Lower end of the upright fin on a survey drone: it must fix the fin to the tail, blend into the fuselage and house the rudder's servo.

Sizes in mm, y aft, z up from the floor. The fin's skins, 0.3 thick, start at z 346 with a symmetrical section from y 1,486 to 1,708, 11% thick. The fuselage crown lies near z 338. It has an opening from y 1,580 to 1,634, 25 to 28 wide. Inside it a hub offers a slot 8.3 wide, from y 1,583.9 to 1,630.1, with its floor at z 320. That floor reaches only from y 1,608 to 1,628; the rest of the slot is open below.

The rudder begins at z 356. Its 3 mm hinge rod passes y 1,669 there and leans aft 15.6°. A spar 2 thick stands 8 ahead of the rod, with its foot at z 352, in a notch in this part. The servo, 32 × 30 × 10, lies flat in the left face with its shaft 56 ahead of the hinge, measured square to it from z 394, under a flush cover 56 × 50 × 1. Its two lugs measure 46 over all, with screws 39 apart. Its lead, three cores of 1.2, goes down into the fuselage.

Foam is poured into the fin through this end. A side gust pushes with 20 N, 100 above the crown. One per aircraft, 150 a year.

Four jobs meet within a few centimetres: fairing, end rib, servo frame and foot. As separate parts they would need aligning by hand. Sintered nylon makes them one piece.

The foot is a tenon 46 mm long and 8 mm thick, which fills the hub's slot with 0.15 mm for glue on each side. The gust's 2 N m on 46 × 8² / 6 = 490 mm³ gives about 4 MPa, little for nylon. A tongue 42 mm long and 9 mm thick carries on above it into the fin. The room for the lead's slack leaves only about 3 mm of that thickness over a width of 12 mm; beside it some 30 mm stay whole.

The fairing flares from the fin's section onto the crown. Behind y 1,610 its edge falls up to 1 mm short of the crown's opening on each side, and a fairing that only followed the crown would leave a slit into the tail there. So on both sides of the hub the fairing reaches down into the opening, onto its level cut edge at z 335.5, with 0.15 mm for glue; outside it only a step of 0.4 mm is left. Above it the rib fits inside the skins, hollow ahead of the tenon to save mass.

The servo's frame has a pocket with 0.3 mm of room, and 1.7 mm pilot holes for the screws of servo and cover. The servo's two holes must stay closed at the back, or the foam would rise through them into the pocket. But its 2.2 × 6.5 screws end only 0.75 mm short of the frame's back, so a boss 6 mm wide and 1.5 mm high stands there behind each one. The holes run 1.25 mm past the screws' tips and leave a floor of 1 mm.

A frame tipped 3.9° about the hinge would bring only the cover's middle flush, and leave its upper front corner 2 mm proud of the skin. So the frame is turned back by 2° about the cover's middle and sunk 0.6 mm; no corner then stands more than 0.6 mm proud, and the lower front one lies 0.9 mm deep. This brings the servo's shaft 0.2 mm nearer the hinge, which half a turn of the pushrod's M2 rod end takes up. A 4.4 mm duct takes the lead down. The rod lies in a 3.1 mm bore. A 10 mm hole admits the foam, and a 3 mm vent lets the air out.

The model, in CadQuery:

```python
"""Fin root. Fairing, root rib, servo frame and tenon of the fin. Drawn with X up from the floor, Y aft and Z to the right."""

import math
import cadquery as cq

SKIN = 0.3
BOND = 0.15  # glue line
WEB = 2
FUSELAGE = ((6, 9, 223, 241, 232, 2, 2), (40, 34, 208, 279, 231, 2, 2.2), (100, 65, 190, 319, 229, 2.1, 2.3),
            (200, 100, 172, 358, 230, 2.2, 2.4), (320, 123, 166, 385, 235, 2.3, 2.5), (450, 130, 168, 398, 243, 2.3, 2.5),
            (600, 127, 176, 399, 251, 2.3, 2.5), (760, 117, 186, 392, 261, 2.3, 2.5), (920, 99, 199, 381, 273, 2.3, 2.5),
            (1070, 77, 216, 367, 286, 2.2, 2.3), (1220, 58, 236, 353, 295, 2.1, 2.1), (1400, 44, 254, 342, 298, 2, 2),
            (1600, 37, 264, 338, 301, 2, 2), (1765, 34, 268, 336, 302, 2, 2))
SPAN, LEAD, TRAIL, THICK = (346, 540), (1486, 1635), (1708, 1762), 0.11
FLAP, HORN = 356, 394  # where the control surface starts; its horn
EDGE = 0.8  # half the thickness of a trailing edge
FIN_FLARE = ((345.8, 1486, 1708, 0), (342, 1482, 1708, 0.5), (338, 1477, 1708, 1.5), (334, 1473, 1708, 3), (329, 1470, 1708, 5))
SLACK_X = -60
FIN_POUR = ((1545, 0, 10), (1654, 0, 3))
TENON_Y, TENON_Z, TENON = (1584, 1630), 320, 8  # the fin's foot in the tail hub
FLAP_CHORD = 40
HINGE_D = 3
HINGE_SPAR_Y = -8
LINK = 56
SERVO = ((-36, -4), (-79, -49), (-5, 5))
COVER = ((-42, 14), (-89, -39), (-6, -5))
COVER_TURN, COVER_SINK = -2, 0.6  # about the cover's middle, since the skin curves and tapers under its corners
COVER_SCREWS = [(x, y) for x in (-37, 9) for y in (-84, -44)]
SERVO_SCREWS, SERVO_LUG_Z = [(-20, -83.5), (-20, -44.5)], (-0.75, 0.75)
LEAD_Y = -64
PILOT = 1.7  # for 2.2 tapping screws


def slab(x, y, z, r=0, plane=cq.Plane.XY()):
    """A box between limits on a plane; r rounds the edges that run along the plane's normal."""
    outline = cq.Sketch().rect(x[1] - x[0], y[1] - y[0])
    if r:
        outline = outline.vertices().fillet(r)
    return (
        cq.Workplane(plane)
        .workplane(offset=z[0])
        .center((x[0] + x[1]) / 2, (y[0] + y[1]) / 2)
        .placeSketch(outline)
        .extrude(z[1] - z[0])
    )


def peg(d, a, b):
    a, b = cq.Vector(*a), cq.Vector(*b)
    return cq.Solid.makeCylinder(d / 2, (b - a).Length, a, b - a)


def around(middle, size):
    return middle - size / 2, middle + size / 2


def distances(points):
    """How far along a line of points each one lies."""
    run = [0]
    for a, b in zip(points, points[1:]):
        run.append(run[-1] + math.dist(a, b))
    return run


def last_before(run, s):
    """Index of the last place in a rising list that is not beyond s."""
    return sum(place <= s for place in run) - 1


def fair(rows):
    """Natural cubic splines through a table of lines: the knots, and the row at any place between them."""
    knots = distances([row[:2] for row in rows])
    steps, count, bends = [b - a for a, b in zip(knots, knots[1:])], len(rows), []
    for column in zip(*rows):
        lead, rest, m = [0] * count, [0] * count, [0] * count
        for i in range(1, count - 1):
            pivot = 2 * (steps[i - 1] + steps[i]) - steps[i - 1] * lead[i - 1]
            kink = (column[i + 1] - column[i]) / steps[i] - (column[i] - column[i - 1]) / steps[i - 1]
            lead[i], rest[i] = steps[i] / pivot, (6 * kink - steps[i - 1] * rest[i - 1]) / pivot
        for i in range(count - 2, 0, -1):
            m[i] = rest[i] - lead[i] * m[i + 1]
        bends.append(m)

    def row(s):
        i = min(max(last_before(knots, s), 0), count - 2)
        b = (s - knots[i]) / steps[i]
        a = 1 - b
        return [a * p + b * q + ((a ** 3 - a) * m[i] + (b ** 3 - b) * m[i + 1]) * steps[i] ** 2 / 6 for p, q, m in zip(rows[i], rows[i + 1], bends)]
    return knots, row


KNOTS, fuselage_row = fair(FUSELAGE)


def solve(rising, target, low, high):
    for _ in range(26):
        middle = (low + high) / 2
        low, high = (middle, high) if rising(middle) < target else (low, middle)
    return (low + high) / 2


def station(y):
    return solve(lambda s: fuselage_row(s)[0], y, -8, KNOTS[-1] + 8)


def surface(s, t):
    y, half, belly, crown, widest, above, below = fuselage_row(s)
    c, u = math.cos(t), math.sin(t)
    n, high = (above, crown - widest) if u > 0 else (below, widest - belly)
    r = (abs(c) ** n + abs(u) ** n) ** (-1 / n)
    return half * r * c, y, widest + high * r * u


def skin_point(y, t, inset=0):
    """The point at y that lies inset under the skin, at angle t above the widest line."""
    s = station(y)
    for _ in range(4 if inset else 1):
        p = surface(s, t)
        a = [(q - o) / 0.01 for q, o in zip(surface(s + 0.01, t), p)]
        b = [q - o for q, o in zip(surface(s, t + 0.001), surface(s, t - 0.001))]
        n = (a[1] * b[2] - a[2] * b[1], a[2] * b[0] - a[0] * b[2], a[0] * b[1] - a[1] * b[0])
        n = [v / math.hypot(*n) for v in n]
        s += (y - p[1] + inset * n[1]) / a[1]
    return p[0] - inset * n[0], y, p[2] - inset * n[2]


def ring_points(y, inset):
    """Forty points at even steps round the section, from its right-hand side."""
    turns = [math.pi * (k / 120 - 0.5) for k in range(121)]
    middle = station(y)
    run = distances([surface(middle, t) for t in turns])
    half = []
    for k in range(21):
        s = run[-1] * k / 20
        i = min(last_before(run, s), 119)
        half.append(skin_point(y, turns[i] + math.pi / 120 * (s - run[i]) / (run[i + 1] - run[i]), inset))
    points = half + [(-x, y, z) for x, _, z in half[-2:0:-1]]
    return points[30:] + points[:30]


def ring(points):
    spline = cq.Edge.makeSpline([cq.Vector(*p) for p in points], periodic=True, parameters=list(range(len(points) + 1)))
    return cq.Wire.assembleEdges([spline])


def hull(y0, y1, inset=0):
    """The solid inside the fuselage's skin, less inset, from y0 to y1."""
    first, last = station(y0), station(y1)
    marks = [first, *(k for k in KNOTS if first + 9 < k < last - 9), last]
    parts = [max(3, math.ceil((b - a) / 60)) for a, b in zip(marks, marks[1:])]
    places = [fuselage_row(a + (b - a) * k / n)[0] for a, b, n in zip(marks, marks[1:], parts) for k in range(n)]
    return cq.Workplane(obj=cq.Solid.makeLoft([ring(ring_points(y, inset)) for y in (y0, *places[1:], y1)]))


def edges_at(x):
    f = (x - SPAN[0]) / (SPAN[1] - SPAN[0])
    return [a + f * (b - a) for a, b in (LEAD, TRAIL)]


def foil_point(lead, trail, v, inset=0):
    """(y, z) on a NACA four-figure section; v runs from -1 at the lower trailing edge, round the nose, to 1."""
    def plain(v):
        u, chord = v * v, trail - lead
        half = 5 * THICK * chord * (0.2969 * abs(v) - 0.126 * u - 0.3516 * u ** 2 + 0.2843 * u ** 3 - 0.1036 * u ** 4) + EDGE * u
        return lead + chord * u, math.copysign(half, v)
    (y, z), a, b = plain(v), plain(v - 1e-5), plain(v + 1e-5)
    step = math.dist(a, b)
    return y + inset * (b[1] - a[1]) / step, z - inset * (b[0] - a[0]) / step


def foil_edge(x, lead, trail, side, inset=0, end=1):
    at = lambda k: cq.Vector(x, *foil_point(lead, trail, side * end * k / 20, inset))
    ways = [cq.Vector(0, 0, side * (at(0.01) - at(0)).Length * 100), (at(20.01) - at(20)) * 100]
    points = [cq.Vector(x, at(0).y, 0), *map(at, range(1, 21))]
    return cq.Edge.makeSpline(points, tangents=ways, parameters=list(range(21)), scale=False)


def foil(x, lead, trail, inset=0, end=1):
    upper, lower = (foil_edge(x, lead, trail, side, inset, end) for side in (1, -1))
    return cq.Wire.assembleEdges([upper, cq.Edge.makeLine(upper.endPoint(), lower.endPoint()), lower])


def height(x, y, side):
    section = edges_at(x)
    return foil_point(*section, side * solve(lambda v: foil_point(*section, side * v)[0], y, 0, 1))[1]


def room(x0, x1, inset=SKIN + BOND, end=0.975):
    """The space between the fin's skins."""
    return cq.Workplane(obj=cq.Solid.makeLoft([foil(x, *edges_at(x), inset, end) for x in (x0, x1)], True))


SWEEP = math.degrees(math.atan2(TRAIL[1] - TRAIL[0], SPAN[1] - SPAN[0]))


def hinge_at(x):
    """On the hinge line at x: X along it, Y aft."""
    y = edges_at(x)[1] - FLAP_CHORD / math.cos(math.radians(SWEEP))
    return cq.Location((x, y, 0), (0, 0, 1), SWEEP)


def servo_at():
    """As hinge_at, tipped toward the skin, then turned back about the middle of the servo cover and sunk, so that no corner stands far out."""
    hinge = hinge_at(HORN)
    px, py, pz = sum(COVER[0]) / 2, sum(COVER[1]) / 2, COVER[2][0]
    middle = (hinge * cq.Location((px, py, 0))).toTuple()[0]
    drop = middle[2] - height(middle[0], middle[1], -1) + pz
    tip = cq.Location((0, 0, 0), (1, 0, 0), math.degrees(math.atan2(drop, -py)))
    return hinge * tip * cq.Location((px, py, pz), (1, 0, 0), COVER_TURN) * cq.Location((-px, -py, COVER_SINK - pz))


servo, hinge = servo_at(), hinge_at(FLAP)
servo_plane, hinge_plane = cq.Plane(servo), cq.Plane(hinge)


def slack_room(wall=0):
    """Beside the servo's frame, for the slack of its lead."""
    return slab((SLACK_X - wall, SERVO[0][0]), around(LEAD_Y, 12 + 2 * wall), (-2.5 - wall, SERVO[2][1] + 0.3 + wall), plane=servo_plane)


def screw_pegs(screws, d, z0, z1):
    return cq.Workplane(servo_plane).workplane(offset=z0).pushPoints(screws).circle(d / 2).extrude(z1 - z0)


FIN_LEAD = (LEAD_Y, 4)  # (y, z) where the rudder's lead leaves its servo, to run down the fin's tenon

x0, x1 = SPAN[0], FLAP

# Where the fairing reaches down into the crown's opening, on both sides of the hub, onto the level edge at 335.5
fuselage = hull(1450, 1730, -BOND).rotate((0, 0, 0), (0, 1, 0), 90)
for z in ((-20, -7.3), (7.3, 20)):
    fuselage = fuselage.cut(slab((335.5 + BOND, 345), (TENON_Y[0] - 3.7, TENON_Y[1] + 3.7), z, 3.2))

fairing = cq.Solid.makeLoft([foil(x, lead, trail, -swell) for x, lead, trail, swell in FIN_FLARE])
root = (
    cq.Workplane(obj=fairing)
    .cut(fuselage)
    .union(room(x0 - 1, x1))
    .cut(room(x0 - 3, x1 + 1, SKIN + 1.8, 0.9).intersect(slab((0, 500), (1500, TENON_Y[0] - 3), (-20, 20))))
    .union(slab((TENON_Z, x0), TENON_Y, around(0, TENON)))
    .union(slab((x1 - 2, x1 + 22), (1596, 1638), (-4.5, 4.5)))
)

# The servo's frame: a seat for the cover, and room for the pocket and its pilot holes
x, y, z = COVER
frame = slab((x[0] - 3, x[1] + 3), (y[0] - 3, y[1] + 3), (-12, 6.5), 5, servo_plane)
root = (
    root.union(frame.intersect(room(HORN - 50, HORN + 50, SKIN + BOND + 0.02)))
    .union(slack_room(1.2))
    .union(screw_pegs(SERVO_SCREWS, 6, 6, 8))  # bosses on the frame's back, in which the servo's holes end
    .union(slab((x[0] + 0.2, x[1] - 0.2), (y[0] + 0.2, y[1] - 0.2), (z[1], 0), 3, servo_plane))
)

# The servo's pocket
deep = (-20, SERVO[2][1] + 0.3)
lean = math.tan(math.radians(SWEEP))
spar_start = -4 - 7 * lean  # along the hinge: the hinge spar starts from its notch in the rib
root = (
    root.cut(slab((x[0] - 0.3, x[1] + 0.3), (y[0] - 0.3, y[1] + 0.3), (-20, z[1]), 3.3, servo_plane))
    .cut(slab(*((a - 0.3, b + 0.3) for a, b in SERVO[:2]), deep, plane=servo_plane))
    .cut(slab((SERVO[0][1] - 1, 6), (-LINK - 10, -LINK + 7), deep, plane=servo_plane))
    .cut(slab(around(SERVO_SCREWS[0][0], 8.6), around(LEAD_Y, 46.6), (-20, SERVO_LUG_Z[1]), plane=servo_plane))
    .cut(slab((x[0] - 0.3, SERVO[0][0]), around(LEAD_Y, 12), deep, plane=servo_plane))
    .cut(slack_room())
    .cut(peg(4.4, (-95, *FIN_LEAD), (SLACK_X + 1, *FIN_LEAD)).moved(servo))
    .cut(screw_pegs(COVER_SCREWS, PILOT, -8, 3))
    .cut(screw_pegs(SERVO_SCREWS, PILOT, -8, 7))  # past the screws' tips at 5.75, but blind: foam lies behind
    .cut(slab((spar_start - BOND, 20), around(HINGE_SPAR_Y, WEB + 2 * BOND), (-20, 20), plane=hinge_plane))
)

root = root.cut(peg(HINGE_D + 0.1, (-40, 0, 0), (3, 0, 0)).moved(hinge))
for y, z, d in FIN_POUR:
    root = root.cut(peg(d, (TENON_Z, y, z), (x1 + 1, y, z)))

result = root
```
